- Connects a pin of a brittle ceramic cell to a circuit board, carrying a small measuring signal.
- Datum: centre of the pin's tip; z runs along the pin, y toward the board.
- Pin: 0.6 across, free from z = -3.3 (an earthed can) to 0.
- Board: 1 thick, front face at y = 5.5. Its 0.6 hole is at x = -3.45, z = 0.2.
- An earthed screen lies at y = -1.2 and must not be touched.
- Pin and board can shift by about 0.1 in any direction; hardly any force may reach the pin.
- Both ends are joined by hand from the open side.
- Two per gauge: 20,000 a year.

Flexibility settles the shape. A straight wire over the 5.5 mm to the board would have to stretch 1.8% to take up 0.1 mm, and would pull on the pin. A hairpin bends instead.

The wire is soft copper, 0.3 mm thick and tinned for soldering. It lies beside the pin, with 1.8 mm of lap for the joint, and ends 1.5 mm above the earthed can. It rises past the tip, crosses 3 mm sideways, comes back down 3 mm and turns toward the board. About 17 mm of wire is used in all.

The last leg is 7.5 mm long, so it passes through the board and stands 1 mm proud behind it; solder is fed from the front. Bends have a 1 mm radius, over three wire diameters, which the soft wire takes without cracking. The loop stays about 1 mm from the screen.

CAD program (FreeCAD, mm):

```python
"""Cell lead. A hairpin of fine soft wire: it gives in every direction, so the board doesn't load the cell's pins.

The origin is on the wire's centre line, at x = -0.45, y = 0, z = 0.2 from the centre of the pin's tip; the axes run the same way as the brief's.
"""

import math

import FreeCAD as App
import Part
from FreeCAD import Vector

JACK_BACK = 7.3
PIN_Y = 1.8
BOARD_T = 1
LEAD_D = 0.3
LEAD_R = 1
LEAD_LAP = 2
LEAD_LOOP = 3
BOARD_BACK = JACK_BACK + BOARD_T
LEAD_RUN = BOARD_BACK + 1 - PIN_Y

# distance of each bend's midpoint from the two lines it joins
mid = LEAD_R * (1 - math.sqrt(0.5))

start = Vector(0, 0, -LEAD_LAP)
a1 = Vector(0, 0, LEAD_LOOP - LEAD_R)
a2 = Vector(-mid, 0, LEAD_LOOP - mid)
a3 = Vector(-LEAD_R, 0, LEAD_LOOP)
b1 = Vector(-LEAD_LOOP + LEAD_R, 0, LEAD_LOOP)
b2 = Vector(-LEAD_LOOP + mid, 0, LEAD_LOOP - mid)
b3 = Vector(-LEAD_LOOP, 0, LEAD_LOOP - LEAD_R)
c1 = Vector(-LEAD_LOOP, 0, LEAD_R)
c2 = Vector(-LEAD_LOOP, mid, mid)
c3 = Vector(-LEAD_LOOP, LEAD_R, 0)
end = Vector(-LEAD_LOOP, LEAD_RUN, 0)

path = Part.Wire([
    Part.LineSegment(start, a1).toShape(),
    Part.Arc(a1, a2, a3).toShape(),
    Part.LineSegment(a3, b1).toShape(),
    Part.Arc(b1, b2, b3).toShape(),
    Part.LineSegment(b3, c1).toShape(),
    Part.Arc(c1, c2, c3).toShape(),
    Part.LineSegment(c3, end).toShape(),
])
profile = Part.Wire([Part.Circle(start, Vector(0, 0, 1), LEAD_D / 2).toShape()])
lead = path.makePipeShell([profile], True, False)

result = lead
Part.show(result)
```
